Each box we hang on a bus duct is pulled tight by six sliding jaws, so 3,000 a year. A jaw passes through a 3.04 mm steel arm and grips behind the duct's flange, driven by an M6 screw.

From the screw's axis and the arm's outer face:

- Arm: two slots 3.04 × 32.6 mm, centred 11.6 mm either side of the screw, their length pointing to the duct.
- Flange: just inside the arm. Its front face is held 26.9 mm from the axis; it is 13 to 15 mm deep. Behind it, 20 mm inward from the arm is free.
- On the arm's outer face: a nut 5 mm high, inside a 16 mm spring that lifts the jaw.

The screw backs out 19 mm, and the jaw must then clear the flange. At proof load, 1,100 N acting 90 mm out from a 227 mm duct, each of the three upper jaws holds 1,100 × 90 / 227 / 3 = 145 N.

Flange depth varies by 2 mm, so a square-edged jaw would be loose on one duct and jam on another. I slant the gripping edge instead, 5 mm over 19 mm of length. It leaves 10.9 mm for the flange at the root and 15.9 mm at the tip, so driving the screw draws the box in. A 15 mm flange still meets the edge about 3.5 mm from the tip.

The jaw is a channel, 25.4 mm over its two legs, laser cut and bent from 2.28 mm S235 and zinc plated. Both legs run in the arm's slots and keep it from turning with the screw. They are 32 mm long against 32.6 mm slots.

The legs reach 18.4 mm past the arm, less than the screw's 19 mm, so an open jaw clears the flange. Shoulders 2 mm proud at each end stop the bridge 0.3 mm above the nut if the screw is run home with no duct there. Between the legs, 20.8 mm leaves room for the spring.

CAD program (build123d, mm):

```python
"""Clamp jaw. The screw's axis is Z, and z = 0 is the bridge's outer face: with the jaw run home, the arm's outer face is at z = -7.6.
The legs point to -Z, and the slanted edge faces the box, to -X."""

from build123d import *

LINK = 2.28
M6 = 6.6
JAW_W = 25.4
JAW_L = 32
JAW_H = 29
JAW_RISE = 7.6


def bent(plane, points, t, radius=None):
    """Section of a bent strip: the points follow one face, and the metal lies to their left."""
    points = [Vector(p) for p in points]
    radii = radius if isinstance(radius, list) else [radius or t] * (len(points) - 2)
    lefts = [Vector(a.Y - b.Y, b.X - a.X).normalized() for a, b in zip(points, points[1:])]
    with BuildSketch(plane) as section:
        with BuildLine():
            for depth in (0, t):
                here = points[0] + lefts[0] * depth
                for corner, r, a, b in zip(points[1:], radii, lefts, lefts[1:]):
                    reach = r + t if a.cross(b).Z > 0 else -r
                    centre = corner + (a + b) * reach / (1 + a.dot(b))
                    arc = [centre + way * (depth - reach) for way in (a, (a + b).normalized(), b)]
                    Line(here, arc[0])
                    here = ThreePointArc(*arc) @ 1
                Line(here, points[-1] + lefts[-1] * depth)
            for end in (0, -1):
                Line(points[end], points[end] + lefts[end] * t)
        make_face()
    return section.sketch


def channel(start, end, height):
    return [(start, height), (start, 0), (end, 0), (end, height)]


def outline(*points):
    return Polygon(*points, align=None)


half = JAW_L / 2
with BuildPart() as jaw:
    extrude(bent(Plane.YZ, channel(JAW_W / 2, -JAW_W / 2, -JAW_H), LINK), half + 2, both=True)
    with BuildSketch(Plane.XZ):  # shoulders, and the edge that wedges behind the duct's flange
        Rectangle(2 * JAW_L, 2 * JAW_RISE)
        outline((half, 0), (-half, 0), (-half, -10), (5 - half, -JAW_H), (half, -JAW_H))
    extrude(amount=JAW_W, both=True, mode=Mode.INTERSECT)
    Hole(M6 / 2)

result = jaw.part
```
